- Job: the upright of a bench stand that carries two robot arms, one on its left face and one on its right.
- Heights are from the bench, where the post stands.
- Arms: their mounting plates lie 40 mm apart, face to face. Each has M6 screws at 508 and 632 mm, and 8 mm pins at 522 and 618 that stand 8 mm proud and stop it turning. The arm's axis is at 570.
- Front: a cross rail with an M6 nut at 20 mm.
- Left and right, at the foot: a brace on each side, with M6 screws at 20 and 55 mm.
- Back: a connector panel, with M6 screws at 415 and 465 mm.
- All screws lie on the middle line of their face.
- Load: 80 N m fore and aft, when both arms' drives pull at their peak.
- Dry laboratory; 10 a year.

Ten M6 fixings sit on the middle lines of three faces. A 40 x 40 mm slotted profile in aluminium 6063-T6 takes them all with nuts in its slots, so none of these threads has to be cut. Its 8.2 mm slot also receives the arms' 8 mm pins.

The post is sawn to 660 mm, 28 mm above the highest screw. Only the cross rail needs a hole: 6.6 mm through, 20 mm from the foot. From the back it is counterbored 13 mm wide down to the slot's floor, 12.2 mm deep, so the screw's head bears on the core.

The section's second moment is about 105,000 mm⁴. At 80 N m the stress above the braces is 80,000 x 20 / 105,000 = 15 MPa. The post leans 80,000 x 515² / (2 x 69,000 x 105,000) = 1.5 mm at the arms' axis.

The part in build123d (millimetres):

```python
"""Post, lying along x with its middle at the origin: its foot is at x = -330, and its back faces +z."""

from build123d import *

M6_CLEAR = 6.6
PROFILE, SLOT, SLOT_LIP, SLOT_DEEP, SLOT_WIDE, CORE_D = 40, 8.2, 4.5, 12.2, 20, 6.8  # 40 x 40, slot 8
POST_HIGH = 660
RAIL_BORE = 13
Z = Vector(0, 0, 1)
CUT = Mode.SUBTRACT
STANDING = (Align.CENTER, Align.CENTER, Align.MIN)


def aim(at, way):
    """The place at a point whose z points along way."""
    return Plane(origin=at, z_dir=way).location


def boss(points, way, d, length, mode=Mode.ADD, at=Location()):
    with Locations(*[at * aim(p, way) for p in points]):
        Cylinder(d / 2, length, align=STANDING, mode=mode)


def bore(points, way, d, depth, mouth=0.0, at=Location()):
    """Holes from the points along way; mouth is the diameter of a lead-in or countersink."""
    boss(points, way, d, depth, CUT, at)
    if mouth:
        with Locations(*[at * aim(p, way) for p in points]):
            Cone(mouth / 2, d / 2, (mouth - d) / 2, align=STANDING, mode=CUT)


def screw_way(seats, way, d, head, depth, back, at=Location()):
    """Clearance holes from the heads' seats along way, and their counterbores behind."""
    bore(seats, way, d, depth, at=at)
    bore(seats, -way, head, back, at=at)


def outline(points, radius=0.0):
    with BuildSketch() as sketch:
        with BuildLine():
            Polyline(*points, close=True)
        make_face()
        if radius:
            fillet(sketch.vertices(), radius)
    return sketch.sketch


def profile_section():
    """Outline and voids of the slotted profile."""
    h, a, w = PROFILE / 2, SLOT / 2, SLOT_WIDE / 2
    lip, floor = h - SLOT_LIP, h - SLOT_DEEP
    half = [(floor - 1.5, floor), (w, w + 1.5), (w, lip), (a, lip), (a, h - 0.5), (a + 0.5, h), (h - 2, h)]
    side = [(-x, y) for x, y in reversed(half)] + half + [(h - 0.6, h - 0.6)]
    void = [(w + 2, w + 2), (h - 2, w + 2), (h - 2, h - 2), (w + 2, h - 2)]
    turns = [lambda x, y: (x, y), lambda x, y: (y, -x), lambda x, y: (-x, -y), lambda x, y: (-y, x)]
    return [t(*p) for t in turns for p in side], [[t(*p) for p in void] for t in turns]


POST_HOLES = ((PROFILE - POST_HIGH) / 2,)
length = POST_HIGH
holes = POST_HOLES

edge, voids = profile_section()
with BuildPart() as part:
    with BuildSketch(Plane.YZ):
        add(outline(edge))
        for void in voids:
            add(outline(void), mode=CUT)
        Circle(CORE_D / 2, mode=CUT)
    extrude(amount=length / 2, both=True)
    if holes:
        screw_way([(x, 0, PROFILE / 2 - SLOT_DEEP) for x in holes], -Z, M6_CLEAR, RAIL_BORE, PROFILE, PROFILE)

result = part.part
```
